Design the driven end of a robot vacuum's roller. It joins the roller's tube to a gear, yet lets the owner take the roller out by hand.

All distances are outward from the tube's end:

- Tube: ABS, bore 15.05 mm, outside 19.05, permanently joined to this part. Its rubber sleeve, 22.65 mm across between the vanes, runs to the tube's end.
- Housing wall from 3 to 5 mm, with an opening 13.2 mm wide that is open below. A guard closes it from below, up to 7 mm under the roller's axis; inward of this wall, the guard's floor lies 13.5 mm under the axis.
- Gear socket from 5 mm on: 9.35 mm square, 8 mm deep, with a small lead-in.
- For removal, the guard comes off, the roller's far end drops and the roller is drawn out at a tilt of about 8 degrees.
- Torque 0.05 N m running, 0.16 N m when jammed, at 1,200 rpm.
- Hair must be kept from creeping off the roller toward the gear.

60,000 a year.

The torque is small and the tube is ABS, so I mould this end in ABS too and bond it in.

A hollow spigot enters the tube by 6 mm and tapers slightly, from 14.99 to 14.81 mm. A shallow round groove at its root lets the tube's end seat flat on the flange. The flange is 25 mm across and 1.6 thick, to hold back hair: its rim stands 1.2 mm above the rubber sleeve and still clears the guard by 1 mm. A 23 mm flange would stand only 0.2 mm above the sleeve, and hair could slip over it toward the gear. Beyond it a 12.5 mm boss passes the housing's opening.

The drive is a 9 mm square with 0.35 mm of play. Only 3.5 mm of it stands in the socket at full size; the last 1.5 mm tapers at 20 degrees. A long, close square would jam as the roller tilts, while this one swings free as it is drawn out.

A 5 mm core hole leaves the square's sides 2 mm thick, so they don't sink. Jammed, the square sees just over 1 MPa of shear: 160 N mm / (0.208 × 9³), and a little more for the hole.

The part in FreeCAD (millimetres):

```python
"""Roller drive end. Its square is loose in the gear and ends in a taper, so that the roller tilts out once the guard is off.
The tube's end is at z = 0, and outward is -z."""

import math

import FreeCAD as App
import Part
from FreeCAD import Vector

DRAFT = 0.6
ROLLER_Y = (-77, 83)
CORE_BORE = 15.05
TROUGH_Y = (-82, 90)
DRIVE_SQUARE = 9
DRIVE_LAND = 3.5


def outline(*points):
    """A polygon; a corner with a third number is rounded to that radius."""
    corners = []
    for i, point in enumerate(points):
        p = Vector(point[0], point[1], 0)
        if len(point) == 2:
            corners.append([p])
            continue
        r = point[2]
        before, after = points[i - 1], points[(i + 1) % len(points)]
        a = (Vector(before[0], before[1], 0) - p).normalize()
        b = (Vector(after[0], after[1], 0) - p).normalize()
        half = a.getAngle(b) / 2
        length = r / math.tan(half)
        middle = p + (a + b).normalize() * (r / math.sin(half) - r)
        corners.append([p + a * length, middle, p + b * length])
    edges = []
    for corner, following in zip(corners, corners[1:] + corners[:1]):
        if len(corner) == 3:
            edges.append(Part.Arc(*corner).toShape())
        edges.append(Part.LineSegment(corner[-1], following[0]).toShape())
    return Part.Wire(edges)


def turned(*profile):
    """The profile (radius, z) revolved about the z axis."""
    face = Part.Face(outline(*profile))
    face.rotate(Vector(0, 0, 0), Vector(1, 0, 0), 90)
    return face.revolve(Vector(0, 0, 0), Vector(0, 0, 1), 360)


def square(size, corner, z):
    h = size / 2
    wire = outline((-h, -h, corner), (h, -h, corner), (h, h, corner), (-h, h, corner))
    wire.translate(Vector(0, 0, z))
    return wire


def pad(size, corner, z0, z1, draft):
    """A square bar that has its size at z0 and narrows toward z1 by the draft."""
    inset = abs(z1 - z0) * math.tan(math.radians(draft))
    return Part.makeLoft([square(size, corner, z0), square(size - 2 * inset, corner - inset, z1)], True, True)


def roller_plug(s):
    """The end that is bonded into the tube, toward s along z, with its flange; a round relief at the spigot's root lets the tube seat."""
    r = CORE_BORE / 2 - 0.06
    return [(0, 0), (r - 1.8, 0, 0.8), (r - 1.7, s * 6), (r - 0.55, s * 6), (r - 0.06, s * 5.5), (r + 0.03, -s * 0.5, 0.6), (r + 0.95, -s * 0.5, 0.6), (r + 1.4, 0), (12.5, 0), (12.5, -s * 1.6)]  # the flange's rim stands above the rubber sleeve, to hold back hair


reach = TROUGH_Y[0] - ROLLER_Y[0]
end = turned(*roller_plug(1), (6.25, -1.6), (6.2, reach + 0.5), (0, reach + 0.5))
end = end.fuse(pad(DRIVE_SQUARE, 0.6, reach + 0.5, reach - DRIVE_LAND, DRAFT))
end = end.fuse(pad(DRIVE_SQUARE - 0.1, 0.8, reach - DRIVE_LAND, reach - DRIVE_LAND - 1.5, 20))

depth = DRIVE_LAND - 0.5 - reach
bore = Part.makeCone(2.5, 2.5 - depth * math.tan(math.radians(DRAFT)), depth, Vector(0, 0, 0), Vector(0, 0, -1))
end = end.cut(bore).removeSplitter()

result = end
Part.show(result)
```
